The user works a bath mixer with this one handle: up for water, sideways for temperature. Sizes in mm, from the centre of the body's rim, along the cartridge's axis.

- It sits on a post 9 square, whose top is at 26, and must come off for service.
- A snap-in plug, 9.6 across, hides the screw that fixes it. The plug's legs need a 6 hole and catch 4.3 behind its head.
- It tilts 25° about a pin 2 below the rim and swings 50° each way.
- It must clear a domed cover of 24.5 radius centred on the rim, cut off at 14.5 with a 36.6 opening, the cartridge's nut inside that cover, whose top is at 10 with a 31 bore, and the body, 49 across at the rim and wider below.
- A pull knob, 23 across, stands 63 in front. Its top reaches 30 when pulled, and fingers need room above it.
- 100 N up or down at the hand's end, about 100 out.
- Wet hands, hot water nearby, always in view.
- 30,000 a year.

The handle needs a curved skin, a hollow hub and a square socket. Zinc die casting gives all three in one shot, and at 30,000 a year its die pays. The casting is drilled, tapped, polished and chromed.

The blade reaches 101 mm from the axis and rises forward, which leaves about 10 mm or more over the pulled knob. It is an open channel with a 2 mm top skin. The hub runs round the dome, and its lower edge rises at the back so that the lever can tilt.

The socket tapers from 9.3 mm to 9.02 mm, so it leaves the die and still fits snugly at the post's end. With 100 N at the tip, the post presses on the socket with about 40 MPa if the load spreads over its whole length.

An M5 thread through the boss takes a grub screw against the post. A 6 mm hole in the hub's front gives access and guides the screw.

The model, in FreeCAD:

```python
"""Lever."""

import math

import FreeCAD as App
import Part
from FreeCAD import Vector

GRUB_THREAD = (5, 0.8)
CENTRES = 150
CART_H = 62
CUP_DEEP = 36
HUB_D, HUB_BORE, CAPE_R, SKIRT_Z, LEVER_L = 54, 50.8, 28.7, 5.3, 102
SKIRT, SKIRT_R = [(-HUB_D, SKIRT_Z), (11.5, SKIRT_Z), (29, 12.7)], 85  # it rises at the back, so that the lever can lift
LEVER_CREST = [(-103.5, 57.4), (-98.5, 57.8), (-91, 57), (-79, 54.8), (-62, 51.6), (-43, 47.9), (-22, 43.8), (-1, 39.4), (14, 35.7), (31, 30.2)]
LEVER_UNDER = [(-105, 56.2), (-98, 53.3), (-89, 50.2), (-65, 44), (-40, 38), (-21, 32.2), (-11, 27.7), (-6.4, 20.5), (-4.8, 10), (-3.7, 0)]
LEVER_SIDE = [(-25, 25), (-50, 20.5), (-75, 17.3), (-92, 13)]  # half widths
CROWN_R, TOP_EDGE, UNDER_EDGE = 170, 1.6, 1.2
SKIN, BOSS, BOSS_Z, BOSS_FRONT, BOSS_W, RIB, RIB_Z = 2, 13.5, 12.5, -11, 8.5, 1.5, 25
SOCKET, SOCKET_DRAFT = 9.3, 0.6  # its far end sits snugly on the post
GRUB_Z = 17.7
PLUG_HOLE = 6
PLUG_GRIP = 4.3
PLUG_SEAT = HUB_D / 2 + 0.3


def across(corners):
    """Extrudes a side view (x, z) through the whole width."""
    points = [Vector(x, -CENTRES, z) for x, z in [*corners, corners[0]]]
    return Part.Face(Part.makePolygon(points)).extrude(Vector(0, 2 * CENTRES, 0))


def cone(r1, r2, height, z=0):
    """A cone that stands on the z axis."""
    return Part.makeCone(r1, r2, height, Vector(0, 0, z))


def drafted_block(length, width, radius, x, z):
    """A block with rounded corners that widens upwards."""
    a, b = length - 2 * radius, width - 2 * radius
    wires = []
    for height in (0, 35):
        core = Part.makePlane(a, b, Vector(x - a / 2, -b / 2, z + height))
        wires.append(core.makeOffset2D(radius + height * math.tan(math.radians(1))).OuterWire)
    return Part.makeLoft(wires, True, True)


def lever_plan(z, inset):
    """The lever seen from above; its sides lean in by the draft and its back leans forward."""
    inset, shift = inset + 0.02 * (z - SKIRT_Z), -0.045 * (z - SKIRT_Z)
    r, side = CAPE_R - inset, [(x, y - inset) for x, y in LEVER_SIDE]
    points = [(shift, r), *side, (inset - LEVER_L, 0), *[(x, -y) for x, y in side[::-1]], (shift, -r)]
    spline = Part.BSplineCurve()
    spline.interpolate(
        Points=[Vector(x, y, z) for x, y in points],
        InitialTangent=Vector(-1, 0, 0),
        FinalTangent=Vector(1, 0, 0),
    )
    arc = Part.Arc(Vector(shift, -r, z), Vector(shift + r, 0, z), Vector(shift, r, z))
    return Part.Wire([spline.toShape(), arc.toShape()])


def under_crown(drop):
    """All that lies under the lever's crowned top."""
    half = CAPE_R + 3
    sag, wires = half**2 / (2 * CROWN_R), []
    for x, z in LEVER_CREST:
        left, right = Vector(x, -half, z - drop - sag), Vector(x, half, z - drop - sag)
        arc = Part.Arc(left, Vector(x, 0, z - drop), right)
        sides = Part.makePolygon([right, Vector(x, half, 0), Vector(x, -half, 0), left])
        wires.append(Part.Wire([arc.toShape(), *sides.Edges]))
    return Part.makeLoft(wires, True, False, False, 8)


def top_edges(shape):
    """The edges round the highest face."""
    return max(shape.Faces, key=lambda face: face.CenterOfMass.z).Edges


lever = Part.makeLoft([lever_plan(1, 0), lever_plan(60, 0)], True).common(under_crown(0))
lever = lever.makeFillet(TOP_EDGE, top_edges(lever))
# the blade's underside sweeps down into the hub
under = [Vector(x, 0, z) for x, z in LEVER_UNDER]
spline = Part.BSplineCurve()
spline.interpolate(under)
rest = Part.makePolygon([under[-1], Vector(under[0].x, 0, 0), under[0]])
underside = Part.Face(Part.Wire([spline.toShape(), *rest.Edges]))
lever = lever.cut([underside.extrude(Vector(0, -HUB_D, 0)), underside.extrude(Vector(0, HUB_D, 0))])
under_edges = [
    edge
    for face in lever.Faces
    if isinstance(face.Surface, Part.SurfaceOfExtrusion)
    for edge in face.Edges
    if edge.CenterOfMass.z > SKIRT_Z
]
lever = lever.makeFillet(UNDER_EDGE, under_edges)
hub = cone(HUB_D / 2, HUB_D / 2 + 0.6, 35, SKIRT_Z - 1).common(
    across([(-HUB_D, 0), (-2, 0), (-2, 28), (-HUB_D, 46)])
)
skirt = across([(-HUB_D, 0), *SKIRT, (SKIRT[-1][0], 0)])
bend = Vector(SKIRT[1][0], 0, SKIRT[1][1])
skirt = skirt.makeFillet(SKIRT_R, [min(skirt.Edges, key=lambda edge: (edge.CenterOfMass - bend).Length)])
lever = lever.fuse(hub).cut(skirt)

# What the die's core leaves open: the hub round its boss and ribs, the socket, and the blade's underside.
post_top = CART_H - CUP_DEEP
hollow = (
    Part.makeLoft([lever_plan(25, 2.3), lever_plan(60, 4.2)], True)
    .common(across([(-LEVER_L, 20), (-22, 20), (-24, 60), (-LEVER_L, 60)]))
    .cut(cone(HUB_D / 2 + 0.2, HUB_D / 2 + 1.2, 60))
    .fuse(cone(HUB_BORE / 2 + 0.1, HUB_BORE / 2 - 0.9, 50))
    .common(under_crown(SKIN))
)
hollow = hollow.makeFillet(0.8, [edge for room in hollow.Solids for edge in top_edges(room)])

rib_top = RIB / 2 + 20 * math.tan(math.radians(1))
rib = Part.Face(
    Part.makePolygon(
        [
            Vector(-HUB_D / 2, -RIB / 2, RIB_Z),
            Vector(-HUB_D / 2, RIB / 2, RIB_Z),
            Vector(-HUB_D / 2, rib_top, RIB_Z + 20),
            Vector(-HUB_D / 2, -rib_top, RIB_Z + 20),
            Vector(-HUB_D / 2, -RIB / 2, RIB_Z),
        ]
    )
).extrude(Vector(HUB_D, 0, 0))
hollow = (
    hollow.cut(drafted_block(BOSS, BOSS, 2, 0, BOSS_Z))
    .cut(drafted_block(-BOSS_FRONT, BOSS_W, 1, BOSS_FRONT / 2, BOSS_Z + 0.7))
    # the pad that the plug snaps behind
    .cut(drafted_block(PLUG_GRIP - 1, BOSS_W + 1, 1, PLUG_GRIP / 2 - PLUG_SEAT + 0.5, BOSS_Z + 0.7))
    .cut(rib.rotated(Vector(0, 0, 0), Vector(0, 0, 1), 45))
    .cut(rib.rotated(Vector(0, 0, 0), Vector(0, 0, 1), -45))
)
socket_wires = []
for height in (0, post_top - BOSS_Z):
    width = SOCKET - 2 * height * math.tan(math.radians(SOCKET_DRAFT))
    socket_wires.append(Part.makePlane(width, width, Vector(-width / 2, -width / 2, BOSS_Z + height)).OuterWire)
socket = Part.makeLoft(socket_wires, True, True)
hollow = hollow.fuse(socket).fuse(cone(4.4, 4.1, 10, post_top))

grub_hole = Part.makeCylinder(GRUB_THREAD[0] / 2, 2 - BOSS_FRONT, Vector(0, 0, GRUB_Z), Vector(-1, 0, 0))
plug_hole = Part.makeCylinder(
    PLUG_HOLE / 2, HUB_D + BOSS_FRONT - 2, Vector(BOSS_FRONT - 2, 0, GRUB_Z), Vector(-1, 0, 0)
)

result = lever.cut(hollow).cut(grub_hole).cut(plug_hole)
Part.show(result)
```
